Staff tell a dozen identical robots apart by a number on each of the three arms, read from within arm's reach. The tag carries up to two digits and sits on a smooth domed ABS shell. It is centred 41 mm from the robot's axis, where the shell slopes down by about 18 degrees. An opening in the arm ends 37.8 mm from the axis, and the tag must not hang over it. It sees only indoor handling, and 36 are used a year.

Self-adhesive card takes a printed or written number and needs no other fixing. A laser cuts the few that are needed without a die.

The opening limits the size along the slope. At 5.5 mm long the tag starts 38.4 mm from the axis, 0.6 mm clear of the edge. Across the arm there is more room, so it is 7.5 mm wide, enough for two digits side by side. The dome falls away by less than 0.1 mm under a tag of this size, and card 0.2 mm thick bends to follow it. The corners are rounded to 0.5 mm, so they have no sharp point to lift.

The model, in FreeCAD:

```python
"""Tag."""

import FreeCAD as App
import Part
from FreeCAD import Vector

TAG = (5.5, 7.5, 0.2)

tag = Part.makeBox(TAG[0], TAG[1], TAG[2], Vector(-TAG[0] / 2, -TAG[1] / 2, 0))
corners = [
    e for e in tag.Edges
    if abs(e.Vertexes[0].Z - e.Vertexes[-1].Z) > TAG[2] / 2
]
tag = tag.makeFillet(0.5, corners)

result = tag
Part.show(result)
```
